One side wall of a splash-proof rover. It carries two gearmotors whose shafts hold the wheels. Datum: mid-length, axle height, outer face; x along, y up, z inward.

- Gearmotors: axes x ±109.5, faces at z 8.5; pilot 22 x 2, shaft 8, four M3 on a 28 circle at 45°.
- Shaft seal 8 x 16 x 5 outside each pilot.
- Wheel hubs, 26 across, turn 1 mm off the outer face, so the motor screws' heads lie sunk, on 0.5 mm sealing washers.
- End brackets: inside z 10, from x ±129 to the ends at ±158.5, corners chamfered 14 x 45°. M3 x 8 screws 3 from the end at y ±17, and 17.75 from it at y ±31.75. Their channel, 57 high, starts 11.5 from the end. Above and below it a lip runs on to x ±118.5, from z 14.6 inward.
- Cover plates, 1.5 thick, on y ±34.75: M3 x 5 at x 0, ±62.5, ±125, z 8. Their 2 mm cord runs at z 12 and turns inward at x ±121, radius 3.
- Load per motor: 7.7 N m bending, 1.88 N m torque.
- Room inward: z 18, but z 14.6 at the brackets' lips.
- 1,000 a year.

The motor seats decide the shape: seal and pilot must share an axis and need 8.5 mm of depth. I mill the plate from 6061-T6 bar, bore both diameters in one set-up, and anodise it.

- The plate is 14.5 mm thick, which carries the cord at z 12. Its ends thin to 10 mm, and the shoulder locates the bracket.
- A pocket leaves a 2.2 mm web, 4.75 mm flanges and a 38 mm pad at each motor. The flange grows to 6 mm under each cover screw, so the 5.1 mm hole stays blind and lets no water past the cord.
- Four screws hold each motor. At 7.7 N m, tipping about the gearbox's edge, the worst takes about 130 N, little for an M3.
- Keys 56.94 mm high enter the bracket's channel with 0.06 mm of play and level the sealing faces.
- Counterbores for the end screws are 6.5 mm deep and open to the nearest edge. They leave 3.5 mm under the head and 4.5 mm of screw in the bracket.

The part in FreeCAD (millimetres):

```python
"""Side plate. x along the rover, y up, z inward from the outer face."""

import math
import FreeCAD as App
import Part
from FreeCAD import Vector

BOTH = (1, -1)
WHEELBASE = 219
FRAME_L, FRAME_W, FRAME_H = 317, 241, 69.5  # the rover's aluminium frame, over both side plates and both end brackets
NOSE = 14  # 45 degree chamfers at both ends
M3, M3_CORE, M3_CLEAR = 3, 2.5, 3.4
SIDE_T, TONGUE_T = 14.5, 10  # side plate, and its thinner ends
STEP_Y = 129  # shoulder that locates the end bracket
WEB, FLANGE = 2.2, 4.75  # what the side plate's pocket leaves
POCKET_L, POCKET_CUT, POCKET_R = 304, 18, 6
BLIND_THREAD, BLIND_DRILL, BLIND_WALL = 4.3, 5.1, 6  # the cover plates' screws end in blind holes, so no water passes the cord
BOSS_W, BOSS_SLOPE, BOSS_R = 5, 30, 2  # the pocket's wall steps in under each deck screw
EDGE_BEVEL = 4  # all round the side plate's outer face
CORNER_IN, CORNER_OFF = 3, 3.75  # corner screws: from the face, and from the chamfer's edge
NOTCH_W, NOTCH_DEEP = 6.4, 6.5  # their open counterbores
BRACKET_D = 40
CHANNEL = [(57, 11.5), (46, BLIND_WALL)]  # height and floor of the bracket's stepped channel
KEY_L, KEY_H, KEY_R, KEY_LEAD, KEY_PLAY = 7, 2.5, 1, 0.5, 0.06  # keys on the side plate enter that channel and set the sealing lands level
KEY_W, KEY_X = CHANNEL[0][0] - KEY_PLAY, FRAME_L / 2 - CHANNEL[0][1] - KEY_LEAD - KEY_L / 2
GROOVE_W = 2.5
GROOVE_DEEP = 1.5
DECK_CORD = (217, 242, 3)  # centre line of the cord under top and bottom plate: width, length, radius
DECK_SCREW_X = 112.5
DECK_PITCH = 62.5
PILOT_D = 22
MOTOR_PCD = 28
SEAL_D = 16
SEAL_W = 5
PAD_D, PAD_T, SEAL_LIP, LIP_D = 38, 8.5, 1.3, 10  # motor seat in the side plate
MOTOR_CBORE_D = 6.4
MOTOR_CBORE = 3.8
DRAFT = 1
SIDE_ROW = [k * DECK_PITCH for k in range(-2, 3)]
CORNER_SCREWS = [(CORNER_IN, s * (FRAME_H / 2 - NOSE - CORNER_OFF)) for s in BOTH] + [(NOSE + CORNER_OFF, s * (FRAME_H / 2 - CORNER_IN)) for s in BOTH]


def lean(height, degrees=DRAFT):
    """How far a drafted wall leans over its height."""
    return height * math.tan(math.radians(degrees))


def grown(shape, by):
    """A rounded rectangle's sizes, larger all round."""
    width, length, radius = shape
    return width + 2 * by, length + 2 * by, radius + by


def rounded_polygon(corners):
    """Face in XY from corners given as x, y and radius."""
    points = [Vector(x, y, 0) for x, y, _ in corners]
    count = len(points)
    arcs = []
    for i, p in enumerate(points):
        radius = corners[i][2]
        before = (points[i - 1] - p).normalize()
        after = (points[(i + 1) % count] - p).normalize()
        half = before.getAngle(after) / 2
        run = radius / math.tan(half)
        middle = (before + after).normalize()
        arcs.append((p + before * run, p + middle * (radius / math.sin(half) - radius), p + after * run))
    edges = []
    for i, arc in enumerate(arcs):
        edges.append(Part.Arc(*arc).toShape())
        edges.append(Part.LineSegment(arc[2], arcs[(i + 1) % count][0]).toShape())
    return Part.Face(Part.Wire(edges))


def rounded_rectangle(width, length, radius):
    x, y = width / 2, length / 2
    return rounded_polygon([(-x, -y, radius), (x, -y, radius), (x, y, radius), (-x, y, radius)])


def groove_outline(cord):
    outer = rounded_rectangle(*grown(cord, GROOVE_W / 2))
    inner = rounded_rectangle(*grown(cord, -GROOVE_W / 2))
    return outer.cut(inner)


def blind_m3(thread=BLIND_THREAD, drilled=BLIND_DRILL):
    """What a blind M3 hole takes away below z = 0."""
    down = Vector(0, 0, -1)
    hole = Part.makeCylinder(M3 / 2, thread, Vector(0, 0, 0), down)
    return hole.fuse(Part.makeCylinder(M3_CORE / 2, drilled, Vector(0, 0, 0), down)).removeSplitter()


def side_pocket():
    """Corners of the side plate's pocket, anticlockwise: x, y and radius."""
    end, side, rise = POCKET_L / 2, FRAME_H / 2 - FLANGE, BLIND_WALL - FLANGE
    foot = BOSS_W / 2 + lean(rise, 90 - BOSS_SLOPE)
    boss = [(-foot, 0, POCKET_R), (-BOSS_W / 2, rise, BOSS_R), (BOSS_W / 2, rise, BOSS_R), (foot, 0, POCKET_R)]
    cut = [(end - POCKET_CUT, -side, POCKET_R), (end, POCKET_CUT - side, POCKET_R)]
    lower = [(-x, y, r) for x, y, r in cut[::-1]] + [(x + u, v - side, r) for x in SIDE_ROW for u, v, r in boss] + cut
    return lower + [(-x, -y, r) for x, y, r in lower]


def motor_bore(lead=0.4):
    """Pilot bore, seal seat and its lip, with chamfered mouths."""
    pilot, seal, lip, floor = PILOT_D / 2, SEAL_D / 2, LIP_D / 2, SEAL_LIP + SEAL_W
    profile = [
        (0, 0), (lip, 0), (lip, SEAL_LIP), (seal, SEAL_LIP),
        (seal, floor - lead), (seal + lead, floor), (pilot, floor),
        (pilot, PAD_T - lead), (pilot + lead, PAD_T), (0, PAD_T), (0, 0),
    ]
    face = Part.Face(Part.makePolygon([Vector(r, 0, z) for r, z in profile]))
    return face.revolve(Vector(0, 0, 0), Vector(0, 0, 1), 360)


def open_notch():
    """Counterbore that opens towards +x."""
    r = NOTCH_W / 2
    a, b, c, d = Vector(NOTCH_W, r, 0), Vector(0, r, 0), Vector(0, -r, 0), Vector(NOTCH_W, -r, 0)
    wire = Part.Wire([
        Part.LineSegment(a, b).toShape(),
        Part.Arc(b, Vector(-r, 0, 0), c).toShape(),
        Part.LineSegment(c, d).toShape(),
        Part.LineSegment(d, a).toShape(),
    ])
    return Part.Face(wire).extrude(Vector(0, 0, NOTCH_DEEP))


axles, corners, deck_hole = [Vector(s * WHEELBASE / 2, 0, 0) for s in BOTH], side_pocket(), blind_m3()

x, y = FRAME_L / 2, FRAME_H / 2
outline = [
    (-x + NOSE, -y), (x - NOSE, -y), (x, -y + NOSE), (x, y - NOSE),
    (x - NOSE, y), (-x + NOSE, y), (-x, y - NOSE), (-x, -y + NOSE),
]
outline = Part.makePolygon([Vector(u, v, 0) for u, v in outline + outline[:1]])
plate = Part.Face(outline).extrude(Vector(0, 0, SIDE_T))
plate = plate.makeChamfer(EDGE_BEVEL, [e for e in plate.Edges if e.CenterOfMass.z < 0.01])

# rebates for the end brackets
for s in BOTH:
    corner = Vector(s * (STEP_Y + BRACKET_D / 2) - BRACKET_D / 2, -FRAME_H / 2, TONGUE_T)
    plate = plate.cut(Part.makeBox(BRACKET_D, FRAME_H, SIDE_T, corner))

# keys; the pocket leaves the two ends of each
key = rounded_rectangle(KEY_L, KEY_W, KEY_R).extrude(Vector(0, 0, KEY_H))
key = key.makeChamfer(KEY_LEAD, [e for e in key.Edges if e.CenterOfMass.z > KEY_H - 0.01])
plate = plate.multiFuse([key.translated(Vector(s * KEY_X, 0, TONGUE_T)) for s in BOTH]).removeSplitter()

pocket = rounded_polygon(corners).extrude(Vector(0, 0, SIDE_T))
plate = plate.cut(pocket.translated(Vector(0, 0, WEB)))

# motor seats: pad, pilot bore, seal seat and its lip
plate = plate.multiFuse([Part.makeCylinder(PAD_D / 2, PAD_T, axle) for axle in axles]).removeSplitter()
for axle in axles:
    plate = plate.cut(motor_bore().translated(axle))
    for k in range(4):
        angle = math.radians(45 + 90 * k)
        screw = axle + Vector(math.cos(angle), math.sin(angle), 0) * (MOTOR_PCD / 2)
        plate = plate.cut(Part.makeCylinder(M3_CLEAR / 2, PAD_T, screw))
        plate = plate.cut(Part.makeCylinder(MOTOR_CBORE_D / 2, MOTOR_CBORE, screw))

for s in BOTH:
    for depth, height in CORNER_SCREWS:  # counterbores that open to the nearer face
        way = 90 - s * 90 if depth == CORNER_IN else math.copysign(90, height)
        screw = Vector(s * (FRAME_L / 2 - depth), height, 0)
        notch = open_notch().rotated(Vector(0, 0, 0), Vector(0, 0, 1), way).translated(screw)
        plate = plate.cut(Part.makeCylinder(M3_CLEAR / 2, TONGUE_T, screw))
        plate = plate.cut(notch)
    edge = App.Placement(
        Vector(0, s * FRAME_H / 2, FRAME_W / 2),
        App.Rotation(Vector(0, 0, -1), Vector(-s, 0, 0), Vector(0, s, 0), "ZXY"),
    )
    groove = groove_outline(DECK_CORD).extrude(Vector(0, 0, -GROOVE_DEEP))
    plate = plate.cut(groove.transformed(edge.toMatrix()))
    for y in SIDE_ROW:
        place = edge * App.Placement(Vector(DECK_SCREW_X, y, 0), App.Rotation())
        plate = plate.cut(deck_hole.transformed(place.toMatrix()))

result = plate.removeSplitter()
Part.show(result)
```
